The fixed front of a door-mounted switch covers its mounting plate, stops the handle and holds up to three padlocks of 4 to 8 mm. Heights count from the door; angles run anticlockwise from the right, seen from the front.

- **Mounting plate:** 62.8 mm square, 6 mm high. Two sprung leaves have outer faces 22 mm above and below the axis and undersides at 2.9 mm; the space round them is open out to 24.6 mm and down to 1.3 mm. The front plate comes off with a blade, but never while padlocked.
- **Shaft:** a blade 7.6 mm wide reaches 11.3 mm from the axis and swings from right (off) to down (on).
- **Handle:** its floor, of 24 mm radius, turns at 8.3 mm. A lug at radii 17.75 to 21.25 mm, 16° wide, reaches down to 6.4 mm. It stands at 45° at off and -45° at on, and presses with 5 N m.
- **Padlocks:** a groove in the handle, at radii 24.3 to 27.5 mm, is open up to 22.5 mm. At off its shackle holes stand at 55°, 175° and 295°, above 10.5 mm.
- **Window:** 10.5 to 19.6 mm left of the axis at off, 13.4 mm high; it must show off or on.

Make 200,000 a year, fit for hosing.

Everything that must stay still while the handle turns belongs on this plate: end stops, padlock eyes and marks. It is injection moulded in PA6-GF30, by estimate strong enough for the stops, with 2 mm walls and a 67 mm square outline round the mounting plate.

- **Stops:** a slot through the face spans 106°, the lug's 16° plus 90° of travel. The lug bears on 3.5 x 1.6 = 5.6 mm². At 5 N m that is 5000 / 19.5 = 256 N, or 46 MPa.
- **Padlocks:** a collar rises to 22 mm inside the handle's groove. Its three eyes end at 19 mm, which leaves 8.5 mm above the handle's floor for an 8 mm shackle. The closed 3 mm above each eye ties a locked handle to the plate.
- **Snaps:** two hooks with square 0.6 mm barbs catch under the leaves. The windows that admit the blade lie under the handle's floor, so a locked handle covers them.
- **Marks:** a sunk ring for off and a bar for on lie 90° apart, so the window shows one at each end.

The part in build123d (millimetres):

```python
"""Front plate."""

from build123d import *

THROW = 90
PLATE, PLATE_H, PLATE_R, PLATE_WALL = 67, 8, 3, 2
PLATE_ROOM, PLATE_UNDER = PLATE - 2 * PLATE_WALL, PLATE_H - PLATE_WALL
COLLAR_IN, COLLAR_OUT, COLLAR_H, EYE_TOP = 24.5, 27.3, 22, 19
HOOK_Y, HOOK_W, HOOK_T, HOOK_BARB = 22.1, 6, 1.6, 0.6  # two hooks, hidden under the handle's floor
MARK_AT, MARK_SIZE, MARK_LINE = (-15.5, 3.4), 5.4, 0.8
SHACKLE_W = 8.6
SHACKLE_LEAN = 0.15
SHACKLE_ANGLE = 55
SHACKLES = 3
GRIP_H = 34
STOP_AT = 45
STOP_ARC = 16
STOP_R = 19.5
STOP_W = 3.5
MOUNT_BACK = 1.3
MOUNT_H = 2.9
JOURNAL_R = 11.6
BLADE_W = 7.6


def level(z):
    return Plane.XY.offset(z)


def both_sides(half):
    """A closed outline from its right half."""
    return half + [(-x, y) for x, y in reversed(half)]


HIGH = (Align.CENTER, Align.MAX)


def shackle_ways(bottom, top, inside, outside):
    """Three radial ways for padlocks, between two radii. They widen from their round top toward the bottom."""
    with BuildPart() as ways:
        for k in range(SHACKLES):
            with BuildSketch(Rot(0, 0, SHACKLE_ANGLE + k * 360 / SHACKLES) * Plane.YZ.location) as way:
                Polygon(*both_sides([(SHACKLE_W / 2 + SHACKLE_LEAN, bottom), (SHACKLE_W / 2 - SHACKLE_LEAN, top)]), align=None)
                fillet(way.vertices().group_by(Axis.Y)[-1], 3)
            extrude(amount=outside + 1)
        Cylinder(outside, 2 * GRIP_H, mode=Mode.INTERSECT)
        Cylinder(inside, 2 * GRIP_H, mode=Mode.SUBTRACT)
    return ways.part


COLLAR_EYES = (PLATE_UNDER, EYE_TOP, COLLAR_IN - 0.1, COLLAR_OUT + 0.1)

with BuildPart() as plate:
    with BuildSketch():
        RectangleRounded(PLATE, PLATE, PLATE_R)
    extrude(amount=PLATE_H, taper=2)
    fillet(plate.edges().group_by(Axis.Z)[-1], PLATE_WALL)
    with BuildSketch():
        RectangleRounded(PLATE_ROOM, PLATE_ROOM, 1.2)
    extrude(amount=PLATE_UNDER, taper=1, mode=Mode.SUBTRACT)
    with BuildSketch(Plane.XZ):
        Polygon((COLLAR_IN, PLATE_H), (COLLAR_OUT, PLATE_H), (COLLAR_OUT - 0.2, COLLAR_H), (COLLAR_IN + 0.2, COLLAR_H), align=None)
    revolve(axis=Axis.Z)
    add(shackle_ways(*COLLAR_EYES), mode=Mode.SUBTRACT)  # closed eyes that meet the handle's ways at off only; they are cored through the plate
    with BuildSketch(level(PLATE_UNDER)):  # quadrant in which the shaft's blade swings
        with Locations((-BLADE_W / 2 - 0.5, BLADE_W / 2 + 0.5)):
            Rectangle(PLATE, PLATE, align=(Align.MIN, Align.MAX))
        Circle(BLADE_W / 2 + 1)
        Circle(JOURNAL_R + 0.5, mode=Mode.INTERSECT)
    extrude(amount=PLATE_WALL, mode=Mode.SUBTRACT)
    with BuildSketch(Plane.XZ.rotated((0, 0, STOP_AT - STOP_ARC / 2 - THROW))):  # slot whose ends stop the handle's lug at off and on
        with Locations((STOP_R, PLATE_H)):
            Rectangle(STOP_W + 1, PLATE_WALL, align=HIGH)
    revolve(axis=Axis.Z, revolution_arc=THROW + STOP_ARC, mode=Mode.SUBTRACT)
    with BuildSketch(level(PLATE_H)):  # the two marks by which the window is read: a ring at off, and a bar at on
        with Locations(MARK_AT):
            Circle(MARK_SIZE / 2)
            Circle(MARK_SIZE / 2 - MARK_LINE, mode=Mode.SUBTRACT)
        with Locations((MARK_AT[1], -MARK_AT[0])):
            Rectangle(MARK_LINE, MARK_SIZE)
    extrude(amount=-0.3, mode=Mode.SUBTRACT)
    with BuildSketch(Plane.YZ):  # square barbs catch behind the mounting plate's leaves, and let go only to a blade
        tip = MOUNT_BACK + 0.2
        Polygon((HOOK_Y + 0.3, tip), (HOOK_Y + HOOK_T - 0.2, tip), (HOOK_Y + HOOK_T, PLATE_UNDER), (HOOK_Y, PLATE_UNDER), (HOOK_Y, MOUNT_H),
                (HOOK_Y - HOOK_BARB, MOUNT_H), (HOOK_Y - HOOK_BARB, MOUNT_H - 0.3), align=None)
        mirror(about=Plane.YZ)
    extrude(amount=HOOK_W / 2, both=True)
    with BuildSketch(level(PLATE_UNDER)):  # windows for that blade and for the mould, which a locked handle covers
        with GridLocations(0, 2 * HOOK_Y - HOOK_T, 1, 2):
            Rectangle(HOOK_W + 1, HOOK_T)
    extrude(amount=PLATE_WALL, mode=Mode.SUBTRACT)

result = plate.part
```
